- Joins a servo's steel output shaft to the potentiometer that reads its angle.
- Datum: the mouth of a slot in the shaft's underside, on the axis.
- The slot is 5 x 3 with round ends and 2.2 deep. The part stays in it for life.
- The potentiometer's brass shaft is 3 across with two flats 1.2 apart. It enters from below during assembly, unseen, and its flats reach 2.0 into the slot.
- Load: only the potentiometer's drag, through 90° each way.
- Any looseness between the two shafts is an error in the servo's position.
- Grease nearby. 50,000 a year.

Lost motion is the whole problem here: a gap of 0.05 mm on the flats would let the blade turn 0.05 / 1.37 rad, about 2°. A slot in the steel shaft can't be held that close to a bought blade, but a slightly yielding plastic insert can close on both.

Moulded acetal suits this. It slides onto the blade easily and keeps its size in grease.

The outside is 5.08 x 3.08 mm, 0.08 over the slot, and presses in; its upper edge is chamfered by 0.15 mm to start it. The hole has the blade's own section, 3 mm with flats 1.2 apart, so there is no designed play. A flared mouth 0.3 mm deep finds the blade when the shaft is lowered on. About 0.9 mm of wall stands beside each flat.

The part in OpenSCAD (millimetres):

```openscad
// Coupler.

$fn = 96;
eps = 0.01;

LEAD_IN = 0.3;
PIN_CHAMFER = 0.15;
COUPLER_L = 5;
COUPLER_W = 3;
COUPLER_H = 2.2;
COUPLER_PRESS = 0.08;
POT_SHAFT = 3;
POT_BLADE = 1.2;

// Section of the potentiometer's shaft at its two flats.
module blade() {
    intersection() {
        circle(d = POT_SHAFT);
        square([COUPLER_L, POT_BLADE], center = true);
    }
}

// Slot-shaped body with its top edge chamfered.
module body() {
    r = (COUPLER_W + COUPLER_PRESS) / 2;
    hull()
        for (side = [-1, 1])
            translate([side * (COUPLER_L - COUPLER_W) / 2, 0, 0]) {
                cylinder(h = COUPLER_H - PIN_CHAMFER, r = r);
                cylinder(h = COUPLER_H, r = r - PIN_CHAMFER);
            }
}

// Flared mouth, narrowing to the blade's section at z = LEAD_IN.
module lead_in() {
    bottom = LEAD_IN + eps;  // play at z = -eps
    top = -eps;              // play at z = LEAD_IN + eps
    intersection() {
        translate([0, 0, -eps])
            cylinder(h = LEAD_IN + 2 * eps,
                     d1 = POT_SHAFT + bottom, d2 = POT_SHAFT + top);
        rotate([90, 0, 90])
            linear_extrude(COUPLER_L, center = true)
                polygon([
                    [-(POT_BLADE + bottom) / 2, -eps],
                    [(POT_BLADE + bottom) / 2, -eps],
                    [(POT_BLADE + top) / 2, LEAD_IN + eps],
                    [-(POT_BLADE + top) / 2, LEAD_IN + eps]
                ]);
    }
}

difference() {
    body();
    translate([0, 0, -eps])
        linear_extrude(COUPLER_H + 2 * eps)
            blade();
    lead_in();
}
```
